This track carries plastic parts 11.5 mm wide and 3.6 mm thick in single file, over a length of 238 mm. Its datum is the middle of the underside, with x toward the inlet. It sits on a vibrating plate with M3 threads at x = 11.5 and 76.5, y = ±10.5 mm, and two 3 mm dowels, 2 mm high, at x = 6 and 69 on the centre line. After cleaning it must return within 0.2 mm at its ends. Fibre sensors with heads up to 10 mm wide look across the track at x = −55 and 52, from the −y side. Two cover strips 2 mm thick take M5 screws at x = ±19 and ±100, y = −14. The drive shakes it at about 135 Hz, so it must be stiff, and it should weigh under 0.5 kg. Forty a year, indoors.

Parts rub along the floor all day, so I mill the rail from stainless 304, which wears well and needs no coating. At 40 a year an extrusion die would not pay.

The section is 37 × 8 mm, with a channel 12 mm wide and 4 mm deep: 0.5 and 0.4 mm more than the part. At the inlet, floor and walls flare by 1 mm over 5 mm, so parts do not catch. The rail weighs about 0.45 kg. Its far end overhangs the screws by 130 mm and, as a plain cantilever, rings at about 340 Hz, far above the drive.

A 3.04 mm hole and a slot of that width fit the dowels. The slot forgives spacing errors, and the play lets the far end move 0.10 mm each way. From one side to the other that is just under the 0.2 mm allowed, so neither hole nor slot may be cut wider. Both are 2.5 mm deep and leave 1.5 mm of floor.

Notches 18 mm long and 7 mm deep take the sensor heads, and a 2 mm hole crosses both walls for each beam.

The model, in OpenSCAD:

```openscad
/* Feed rail A. */

$fn = 96;
eps = 0.01;

CLEARANCE = 3.4;
COUNTERBORE = 6.5;  // ISO 4762: diameter
TOP_X = 3;  // middle of the top plate's rail screws
COVER_SCREW = 5;
COVER_INSET = 19;  // screws from the rail's ends and from the butt joint
NOTCH_L = 18;  // room for the host's sensors
RAIL_CORNER = 0.5;  // chamfer on the upright edges
BEAM_HOLE = 2;  // from each notch through both walls, for the sensor's beam
LEAD_IN = [5, 1];  // length and flare of floor and walls at the inlet
RAIL_PIN_HOLE = 3.04;  // a hole and a slot, milled in the rail's underside
RAIL_PIN_SLOT = 5;
RAIL_PIN_DEPTH = 2.5;

// The drive's top plate
rail_xs = [-32.5, -25.5, 32.5];  // screw rows, from their middle
rail_y = 10.5;
rail_screw = [3, 12];  // thread, length
rail_entry = 4.5;  // of that screw in the top plate
rail_pin_xs = [-35, 28];

// The rail lies flat, about the middle of its underside, with the covers on its -y wall
length = 238;
width = 37;
height = 8;
over = 44;  // x of the middle of the top plate's screws
channel = [-6, 6];  // its walls' y
edge = 4.5;  // cover screws from the cover's edge
rows = [0, 2];  // which of the top plate's screw rows it uses
notches = [[-55, NOTCH_L], [52, NOTCH_L]];  // x and length
notch_depth = 7;

floor_z = height / 2;
screw_z = rail_screw[1] - rail_entry;  // where the heads bear
pin_xs = [for (x = rail_pin_xs) over + x - TOP_X];
beam_z = (floor_z + height) / 2;
cover_y = -width / 2;
mount_holes = [for (k = rows, side = [-1, 1]) [over + rail_xs[k], side * rail_y]];
cover_holes = [for (end = [-1, 1], x = [COVER_INSET, length / 2 - COVER_INSET]) [end * x, cover_y + edge]];

flare = LEAD_IN[1];
mouth = length / 2;
throat = mouth - LEAD_IN[0];

module sensor_notches() {
    for (n = notches)
        translate([n[0], -width / 2])
            square([n[1], 2 * notch_depth], center = true);
}

module plan() {
    difference() {
        hull() {
            square([length - 2 * RAIL_CORNER, width], center = true);
            square([length, width - 2 * RAIL_CORNER], center = true);
        }
        sensor_notches();
    }
}

// A hole and a slot for the top plate's dowels.
module dowel_seats() {
    translate([pin_xs[0], 0])
        circle(d = RAIL_PIN_HOLE);
    translate([pin_xs[1], 0])
        hull()
            for (side = [-1, 1])
                translate([side * (RAIL_PIN_SLOT - RAIL_PIN_HOLE) / 2, 0])
                    circle(d = RAIL_PIN_HOLE);
}

// the inlet's funnel
module funnel() {
    intersection() {
        linear_extrude(height + 1)
            polygon([
                [throat, channel[0]], [mouth, channel[0] - flare], [mouth + eps, channel[0] - flare],
                [mouth + eps, channel[1] + flare], [mouth, channel[1] + flare], [throat, channel[1]]
            ]);
        rotate([90, 0, 0])
            linear_extrude(width, center = true)
                polygon([
                    [throat, floor_z], [mouth, floor_z - flare], [mouth + eps, floor_z - flare],
                    [mouth + eps, height + eps], [throat, height + eps]
                ]);
    }
}

module counterbore_hole() {
    translate([0, 0, -eps])
        cylinder(d = CLEARANCE, h = height + 2 * eps);
    translate([0, 0, screw_z])
        cylinder(d = COUNTERBORE, h = height - screw_z + eps);
}

difference() {
    linear_extrude(height)
        plan();
    translate([-length / 2 - eps, channel[0], floor_z])
        cube([length + 2 * eps, channel[1] - channel[0], height - floor_z + eps]);
    funnel();
    for (at = cover_holes)
        translate([at[0], at[1], -eps])
            cylinder(d = COVER_SCREW, h = height + 2 * eps);
    for (n = notches)
        translate([n[0], 0, beam_z])
            rotate([90, 0, 0])
                cylinder(d = BEAM_HOLE, h = width + 2 * eps, center = true);
    for (at = mount_holes)
        translate(at)
            counterbore_hole();
    translate([0, 0, -eps])
        linear_extrude(RAIL_PIN_DEPTH + eps)
            dowel_seats();
}
```
